This part carries one rotor drive of a toy quadcopter: an 8.5 × 20 mm motor, shaft down, and two 2 × 5 × 2 mm ball bearings for the rotor shaft. Take the rotor axis as datum, x outward along the arm, heights from the body's seam. The motor's axis is at x = −15.5 and its lower face at −1.15; it goes in from above with a pinion, 5.75 mm across, already pressed on its shaft; the bearings fill −1.8 to 0.2 and 17 to 19. The body's two shells clamp the part between heights −1.8 and −1.15 at x = −24.2, y = ±8, with 1.7 mm screws, and between −1.8 and 2.46 at two places 16.5 mm from the axis, 60 degrees either side of outward. Round each of the two screws the lower shell has a recess for a spigot, 3.7 mm across at its floor and 0.7 mm deep. A gear turns below −2.8, its hub below −1.8; the propeller's hub starts at 19.4 and its blades sweep above 25. Two 0.8 mm motor leads must come down inboard. The rotor pulls up with 0.6 N, takes 7.5 mN m and shakes at 130 to 167 Hz. Yearly need: 240,000.

The gears mesh well only if motor and bearings keep their 15.5 mm, so one moulding holds all three. PA6 is stiff and tough enough for snap barbs and press fits at walls of 0.62 mm.

The bearings press into 4.94 mm seats at the ends of a tube. A dome about 13 mm across surrounds it, tied by three ribs, and a web joins the dome to the motor's socket. Two stays run from the dome to the outer clamping points, so the rotor doesn't rock on the screws alone. I estimate its rocking at 200 Hz, above the blades' pulses; this is still to be tested.

The socket grips the can with an 8.42 mm foot and four ribs. Two windows of 3.4 mm let it spread while two barbs, overlapping by 0.3 mm, snap over the can's rim. Two cheeks 3 mm apart form the channel for the leads.

The part in CadQuery (millimetres):

```python
"""Motor holder. One moulding carries the motor and both bearings, and so sets the gears' centres."""

import math
import cadquery as cq

SPACING = 170  # between neighbouring rotors
REACH = SPACING / math.sqrt(2)  # centre to rotor shaft
DRAFT = 1  # degrees, for bosses and braces unless another is given
POD_D = 37.5
CLEAR_D = 2
BOSS_D = 3.5
SPIGOT_H = 0.7
NECK_SCREW = (96, 8)
MODULE = 0.5
PINION_TEETH = 9
GEAR_TEETH = 53
CENTRES = MODULE * (PINION_TEETH + GEAR_TEETH) / 2
MOTOR_D = 8.5
MOTOR_L = 20
BEARING_W = 2
HOLDER_WALL, FLANGE_R, FLANGE_UNDER, FLANGE_TOP = 0.62, 7.2, -1.8, -1.15
TOWER_D, DOME_TOP, TOWER_TOP, TUBE_D, TUBE_BORE = 13.2, 16.5, 19, 6.2, 4.2
SOCKET_D, SOCKET_BORE, SOCKET_GRIP, SOCKET_RIBS_H, SOCKET_BARB = 10.15, 8.42, 2, 11, 0.3
SEAT_D, BRACE_H = 4.94, 3  # bearing seats; ribs on the flange. The holder's sizes hold for nylon that has taken up its water
SOCKET_TOP, SOCKET_WINDOW_W, CHEEK_TOP, CHEEK_OUT, CHANNEL_W = 21, 3.4, 15, 25.8, 3
STAY_ANGLE = 60
STAY_R = 15.9
STAY_TOP = 2.5
STAY_ROOT_TOP = 6.5
STAY_PAD_D = 2.2
STAYS = [way * STAY_ANGLE for way in (1, -1)]


def tan(degrees):
    return math.tan(math.radians(degrees))


def turn(body, angle):
    return body.rotate((0, 0, 0), (0, 0, 1), angle)


def boss(d, end, root, draft=DRAFT):
    """A round post along z, d across at its free end, which widens toward its root."""
    wide = d / 2 + abs(root - end) * tan(draft)
    low, high = (d / 2, wide) if end < root else (wide, d / 2)
    return cq.Workplane(obj=cq.Solid.makeCone(low, high, abs(root - end), cq.Vector(0, 0, min(end, root))))


def bore(d, z0, z1):
    return cq.Workplane("XY", origin=(0, 0, min(z0, z1))).circle(d / 2).extrude(abs(z1 - z0))


def rib(length, width, end, root, draft=0.5):
    """A drafted block along z, length by width at its free end."""
    grow = 2 * abs(root - end) * tan(draft)
    return (
        cq.Workplane("XY", origin=(0, 0, end))
        .rect(length, width)
        .workplane(offset=root - end)
        .rect(length + grow, width + grow)
        .loft(ruled=True)
    )


def brace(start, end, width, edge, root, draft=DRAFT):
    """A rib from one point to another."""
    (x0, y0), (x1, y1) = start, end
    angle = math.degrees(math.atan2(y1 - y0, x1 - x0))
    return turn(rib(math.dist(start, end), width, edge, root, draft), angle).translate(((x0 + x1) / 2, (y0 + y1) / 2, 0))


def flange_arm(start, end, width):
    """A round-ended arm of the flange from one point to another."""
    (x0, y0), (x1, y1) = start, end
    return (
        cq.Workplane("XY", origin=(0, 0, FLANGE_UNDER))
        .center((x0 + x1) / 2, (y0 + y1) / 2)
        .slot2D(math.dist(start, end) + width, width, math.degrees(math.atan2(y1 - y0, x1 - x0)))
        .extrude(FLANGE_TOP - FLANGE_UNDER)
    )


def tower(depth):
    """The dome round the bearing tube, so deep under its skin."""
    dome = boss(TOWER_D - 0.4 - 2 * depth, DOME_TOP - depth, FLANGE_UNDER - depth, 0.8)
    return dome.faces(">Z").edges().fillet(1.7 - depth)


def socket_windows():
    """Both windows, which split the motor's socket down to the flange and end under its barbs."""
    return (
        cq.Workplane("XY")
        .box(SOCKET_WINDOW_W, 2 * (MOTOR_D / 2 + 1.2), MOTOR_L + 0.3, centered=(True, True, False))
        .edges("|Y and >Z")
        .fillet(1.2)
        .translate((-CENTRES, 0, FLANGE_TOP))
    )


ears = [(NECK_SCREW[0] - REACH, way * NECK_SCREW[1]) for way in (1, -1)]

root = TOWER_D / 2 - HOLDER_WALL
stay = (
    cq.Workplane("XZ")
    .polyline([(root, FLANGE_TOP), (STAY_R, FLANGE_TOP), (STAY_R, STAY_TOP - 0.2), (root, STAY_ROOT_TOP)])
    .close()
    .extrude(HOLDER_WALL, both=True)
    .intersect(rib(2 * POD_D, HOLDER_WALL, STAY_ROOT_TOP, FLANGE_TOP))
    .union(boss(STAY_PAD_D - 0.3, STAY_TOP, FLANGE_TOP).translate((STAY_R, 0, 0)))
)

# flange
holder = cq.Workplane("XY", origin=(0, 0, FLANGE_UNDER)).circle(FLANGE_R).extrude(FLANGE_TOP - FLANGE_UNDER)
for x, y in ears:
    holder = holder.union(flange_arm((-12, y / 2), (x, y), BOSS_D + 1))
flange_l = BOSS_D / 2 + 0.5 - ears[0][0]
holder = holder.union(
    cq.Workplane("XY", origin=(-flange_l / 2, 0, FLANGE_UNDER))
    .rect(flange_l, 2 * FLANGE_R - 2)
    .extrude(FLANGE_TOP - FLANGE_UNDER)
)
for angle in STAYS:
    holder = holder.union(turn(flange_arm((0, 0), (STAY_R, 0), STAY_PAD_D + 0.4), angle))

for angle in STAYS:
    holder = holder.union(turn(stay, angle))
holder = holder.union(tower(0))
holder = holder.union(boss(SOCKET_D, SOCKET_TOP, FLANGE_TOP, 0.6).translate((-CENTRES, 0, 0)))
# web between the two
holder = holder.union(rib(CENTRES - 8, HOLDER_WALL, DOME_TOP - 0.4, FLANGE_TOP).translate((-CENTRES / 2 - 0.6, 0, 0)))
for way in (1, -1):  # channel for the leads
    cheek = rib(6, HOLDER_WALL, CHEEK_TOP, FLANGE_TOP)
    holder = holder.union(cheek.translate((3 - CHEEK_OUT + 0.15, way * (CHANNEL_W + HOLDER_WALL) / 2, 0)))
for x, y in ears:
    holder = holder.union(
        brace(
            (-CENTRES - 3.3, math.copysign(3.3, y)),
            (x + 1.7, y - math.copysign(1.7, y)),
            HOLDER_WALL,
            FLANGE_TOP + BRACE_H,
            FLANGE_TOP,
        )
    )
holder = holder.cut(tower(HOLDER_WALL))

# bearing tube, with ribs to the dome
holder = holder.union(boss(TUBE_D, FLANGE_UNDER, DOME_TOP - 0.3, 0.5))
holder = holder.union(boss(TUBE_D + 0.8, TOWER_TOP, DOME_TOP - 0.3))
for i in range(3):
    tube_rib = rib(3.8, HOLDER_WALL, FLANGE_UNDER, TOWER_TOP).translate(((TUBE_D + TOWER_D) / 4 - 0.1, 0, 0))
    holder = holder.union(turn(tube_rib, STAY_ANGLE + i * 120).intersect(tower(HOLDER_WALL / 2)))
for mouth, way in ((FLANGE_UNDER, 1), (TOWER_TOP, -1)):  # seats for MR52 bearings
    holder = (
        holder.cut(boss(TUBE_BORE, (FLANGE_UNDER + TOWER_TOP) / 2, mouth, 0.7))
        .cut(bore(SEAT_D, mouth, mouth + way * BEARING_W))
        .cut(boss(SEAT_D, mouth + way * 0.3, mouth, 20))
    )

# split socket for an 8520 can, which grips with its foot and four ribs
holder = (
    holder.cut(bore(SOCKET_BORE, FLANGE_TOP, FLANGE_TOP + SOCKET_GRIP).translate((-CENTRES, 0, 0)))
    .cut(boss(SOCKET_BORE, FLANGE_TOP + SOCKET_GRIP, SOCKET_TOP, 0.75).translate((-CENTRES, 0, 0)))
    .cut(bore(MOTOR_D - 2.2, FLANGE_UNDER, FLANGE_TOP).translate((-CENTRES, 0, 0)))
)
socket_foot = cq.Workplane("XY", origin=(-CENTRES, 0, FLANGE_TOP))
socket_ribs = (
    socket_foot.circle(SOCKET_BORE / 2 + 0.4)
    .circle(SOCKET_BORE / 2)
    .extrude(SOCKET_RIBS_H)
    .cut(socket_foot.rect(SOCKET_D, 5.4).extrude(SOCKET_RIBS_H))
    .cut(socket_foot.rect(5.4, SOCKET_D).extrude(SOCKET_RIBS_H))
)
holder = holder.union(socket_ribs)

# barbs, which snap over the can's rim
tip, back, cap = MOTOR_D / 2 - SOCKET_BARB, SOCKET_D / 2 - 0.3, FLANGE_TOP + MOTOR_L
barb = (
    cq.Workplane("YZ", origin=(-CENTRES, 0, 0))
    .polyline([(tip, cap), (back, cap), (back, SOCKET_TOP), (back - 0.3, SOCKET_TOP), (tip, cap + 0.7)])
    .close()
    .extrude(1, both=True)
)
holder = holder.union(barb).union(barb.mirror("XZ"))
holder = holder.cut(socket_windows())

for x, y in ears:
    holder = holder.union(boss(BOSS_D, FLANGE_UNDER - SPIGOT_H + 0.1, FLANGE_UNDER, 5).translate((x, y, 0)))
    holder = holder.cut(bore(CLEAR_D, FLANGE_UNDER - SPIGOT_H, FLANGE_TOP).translate((x, y, 0)))

result = holder
```
